A servo for robot kits must show its type, voltage and torque for as long as it is in use.

What the label has to suit:
- One broad side of the black plastic case, between two seams 17.5 mm apart. The face is flat over at least 37 mm of its length, and the case comes apart at both seams for service.
- The case is 20.2 mm thick there and slides into a bracket pocket of 20.5 mm, so the label has at most 0.25 mm.
- Handling by pupils, grease from fingers, and rubbing against the bracket.
- Application by hand or machine as the last step, 100,000 times a year.

Polyester film resists grease and rubbing better than paper, and its adhesive back needs no recess or pins in the case. At 0.1 mm thick it leaves the body about 20.3 mm across, so it still enters the bracket.

The size is 33.5 x 15.5 mm. That leaves 2 mm in all between the seams, so a slightly misplaced label does not bridge one and tear when the case is opened. Along the case it stays on the flat, short of the softened corners where film would lift.

Corners of 1.5 mm radius give the bracket's edge nothing sharp to catch as the servo slides in. The outline is cut on a steel-rule die.

CAD program (FreeCAD, mm):

```python
"""Label."""

import FreeCAD as App
import Part
from FreeCAD import Vector

LABEL_L = 33.5
LABEL_W = 15.5
LABEL_R = 1.5
LABEL_T = 0.1

label = Part.makeBox(LABEL_L, LABEL_W, LABEL_T, Vector(-LABEL_L / 2, -LABEL_W / 2, 0))
corners = Part.makeCylinder(LABEL_R, LABEL_T)

# rounded outline
x, y, r = LABEL_L / 2, LABEL_W / 2, LABEL_R
d = r * 0.5 ** 0.5
edges = [
    Part.LineSegment(Vector(-x + r, -y, 0), Vector(x - r, -y, 0)).toShape(),
    Part.Arc(Vector(x - r, -y, 0), Vector(x - r + d, -y + r - d, 0), Vector(x, -y + r, 0)).toShape(),
    Part.LineSegment(Vector(x, -y + r, 0), Vector(x, y - r, 0)).toShape(),
    Part.Arc(Vector(x, y - r, 0), Vector(x - r + d, y - r + d, 0), Vector(x - r, y, 0)).toShape(),
    Part.LineSegment(Vector(x - r, y, 0), Vector(-x + r, y, 0)).toShape(),
    Part.Arc(Vector(-x + r, y, 0), Vector(-x + r - d, y - r + d, 0), Vector(-x, y - r, 0)).toShape(),
    Part.LineSegment(Vector(-x, y - r, 0), Vector(-x, -y + r, 0)).toShape(),
    Part.Arc(Vector(-x, -y + r, 0), Vector(-x + r - d, -y + r - d, 0), Vector(-x + r, -y, 0)).toShape(),
]
label = Part.Face(Part.Wire(edges)).extrude(Vector(0, 0, LABEL_T))

result = label
Part.show(result)
```
